- Carries both inner wishbone pivots at one corner of a 17 kg radio-controlled carrier. One design must serve all four corners; eight a year.
- Datum: top of the chassis plate under the axle; x along the car, y outward, z up.
- Plate: two M5 screws from below at x = ±9, y = 37.5.
- Pivots: 6 mm pins along x at y = 50, z = 14 and z = 66. The lower fork opens 32.4 mm, the upper 20.4 mm. In a 3 g bump they pull about 450 N and push about 240 N.
- Damper tower: a plate against the end face at x = 16 or −16, with M4 screws at y = 37.5, z = 89 and 99.
- Deck: an M4 screw from above at x = 0, y = 37.5, on a spacer whose foot is at z = 104.
- A drive joint, 16 mm across, passes along y at z = 40. Its screw pin goes in along x at y = 36.
- A gearbox wall stands at y = 31. Wet grass.

Everything lies on one side profile, so I mill it from 6061 along x and ream both pin holes in the same set-up; that keeps the pivots parallel. Anodising suits the wet. Its film, about 20 µm thick, closes each pin hole by about 20 µm, so I ream to 6.05 mm for a finished 6.03 mm.

The upright is 11 mm thick, from y = 32 to 43, which clears the gearbox by 1 mm. It is 32 mm wide to fill the lower fork with 0.2 mm of play each side. The upper lug is cut back to 20 mm for its narrower fork. Both lugs have a 7 mm nose radius round a 6.03 mm hole, so pins slide in by hand.

A 19 mm hole gives the drive joint 1.5 mm all round and leaves 6.5 mm of metal each side. A 4.5 mm cross hole lets its screw pin in.

Tower threads are cut in both end faces. With the part symmetrical about x = 0, it fits front or rear, left or right.

The model, in CadQuery:

```python
"""Pivot mount. Origin on the chassis plate, under the middle of the axle."""

import cadquery as cq

PLATE_Z = 56
PLATE_T = 4
FLOOR_Z = PLATE_Z + PLATE_T
INNER_Y = 50
DIFF_Z = 100
PIVOT_HALF = 26
LUG_W = 20
LUG_R = 7
PIN_D = 6
MOUNT_W, MOUNT_Y, MOUNT_T, MOUNT_TOP, MOUNT_FOOT_X, MOUNT_THREAD = 32, 32, 11, 164, 9, 11
MOUNT_MID = MOUNT_Y + MOUNT_T / 2
TOWER_SCREW_Z = (149, 159)
TOWER_THREAD = 8
PIN_HOLE = PIN_D + 0.03  # reamed, size after anodising: the hinge pins slide in by hand
JOINT_D = 16
JOINT_PIN = 14
PITCH = {3: 0.5, 4: 0.7, 5: 0.8, 12: 1.75}
CLEAR = {3: 3.4, 4: 4.5, 5: 5.5}
LEAD_IN = 0.5
Z = (0, 0, 1)
NZ = (0, 0, -1)
BOTH = (1, -1)


def tapped(body, d, depth, way, *mouths):
    """Blind threads; the core hole runs four pitches deeper."""
    for mouth in mouths:
        plane = cq.Plane(origin=mouth, normal=way)
        thread = cq.Workplane(plane).circle(d / 2).extrude(depth)
        core = cq.Workplane(plane).circle((d - PITCH[d]) / 2).extrude(depth + 4 * PITCH[d])
        body = body.cut(thread).cut(core)
    return body


def pin_hole(length, z):
    """Through hole for a hinge pin, led in at both ends."""
    r, end = PIN_HOLE / 2, length / 2
    return (
        cq.Workplane("XY", origin=(0, INNER_Y, z))
        .polyline([
            (-end, 0),
            (-end, r + LEAD_IN),
            (-end + LEAD_IN, r),
            (end - LEAD_IN, r),
            (end, r + LEAD_IN),
            (end, 0),
        ])
        .close()
        .revolve(360, (0, 0, 0), (1, 0, 0))
    )


def mount_profile():
    face, top = MOUNT_Y + MOUNT_T, MOUNT_TOP - FLOOR_Z
    root, corner = 5.5, 2
    profile = cq.Workplane("YZ", origin=(-MOUNT_W / 2, 0, 0)).moveTo(MOUNT_Y, 0).lineTo(face, 0)
    for z in (DIFF_Z - FLOOR_Z - PIVOT_HALF, DIFF_Z - FLOOR_Z + PIVOT_HALF):
        profile = (
            profile.lineTo(face, z - LUG_R - root)
            .tangentArcPoint((face + root, z - LUG_R), relative=False)
            .lineTo(INNER_Y, z - LUG_R)
            .threePointArc((INNER_Y + LUG_R, z), (INNER_Y, z + LUG_R))
            .lineTo(face + root, z + LUG_R)
            .tangentArcPoint((face, z + LUG_R + root), relative=False)
        )
    return (
        profile.lineTo(face, top - corner)
        .tangentArcPoint((face - corner, top), relative=False)
        .lineTo(MOUNT_Y + corner, top)
        .tangentArcPoint((MOUNT_Y, top - corner), relative=False)
        .close()
    )


half, face, mid = MOUNT_W / 2, MOUNT_Y + MOUNT_T, DIFF_Z - FLOOR_Z
low, high = mid - PIVOT_HALF, mid + PIVOT_HALF

mount = mount_profile().extrude(MOUNT_W)
for s in BOTH:
    mount = mount.cut(
        cq.Workplane("XY").box(half, 20, 30).translate((s * (LUG_W + half) / 2, face + 10, high))
    )
mount = mount.cut(pin_hole(MOUNT_W, low)).cut(pin_hole(LUG_W, high))
mount = mount.cut(
    cq.Workplane("XZ", origin=(0, MOUNT_Y, mid)).circle((JOINT_D + 3) / 2).extrude(-MOUNT_T)
)
# way in for the joint's screw pin
mount = mount.cut(
    cq.Workplane("YZ", origin=(-half, INNER_Y - JOINT_PIN, mid)).circle(CLEAR[4] / 2).extrude(MOUNT_W)
)
mount = tapped(mount, 5, 14, Z, *[(s * MOUNT_FOOT_X, MOUNT_MID, 0) for s in BOTH])
mount = tapped(mount, 4, MOUNT_THREAD, NZ, (0, MOUNT_MID, MOUNT_TOP - FLOOR_Z))
for s in BOTH:
    mount = tapped(
        mount, 4, TOWER_THREAD, (-s, 0, 0), *[(s * half, MOUNT_MID, z - FLOOR_Z) for z in TOWER_SCREW_Z]
    )

result = mount
```
